Inside a trailer's wheel hub, two 6001 ball bearings (12 × 28 × 8 mm) run on a fixed 11.98 mm journal, and this piece keeps their inner rings apart when an axle screw pulls them together with up to 10 kN. The hub's two bearing seats end at floors 39.8 mm apart; the first bearing is pressed home, the second must not be forced sideways against its balls, and the piece must touch only the inner rings, which are 17 mm across. It stands still in a sealed, greased space, and 400 are needed a year.

The length decides whether the bearings live. Below 39.8 mm, the second bearing's outer ring would reach its seat's floor first, and the screw would then squeeze the balls. At 40 mm that bearing stops on the spacer, 0.2 mm short of the floor, and the screw's pull runs only through inner rings and spacer.

The outside is 16 mm, which stays within the inner rings. The 12.2 mm bore slides over the journal. With 0.3 mm chamfers outside, and 0.4 mm chamfers at the bores of the inner rings, the faces touch from 12.8 to 15.4 mm across. That is about 58 mm², so 10 kN gives 174 MPa. That is about two thirds of the yield of 6061-T6, so steel isn't needed.

It is drilled and faced from bright bar. The two end faces must be parallel and the length held closely. The other sizes are easy.

The part in build123d (millimetres):

```python
"""Bearing spacer."""

from build123d import *

HUB_BEARING_Z = (-31, 17)


def sleeve(d, bore, length, edge=0):
    with BuildPart() as part:
        with BuildSketch():
            Circle(d / 2)
            if bore:
                Circle(bore / 2, mode=Mode.SUBTRACT)
        extrude(amount=length)
        if edge:
            chamfer(part.edges().filter_by(GeomType.CIRCLE).group_by(SortBy.RADIUS)[-1], edge)
    return part.part


BEARING_SPACER = (16, 12.2, HUB_BEARING_Z[1] - HUB_BEARING_Z[0] - 8, 0.3)  # outside, bore, length, chamfer

result = sleeve(*BEARING_SPACER)
```
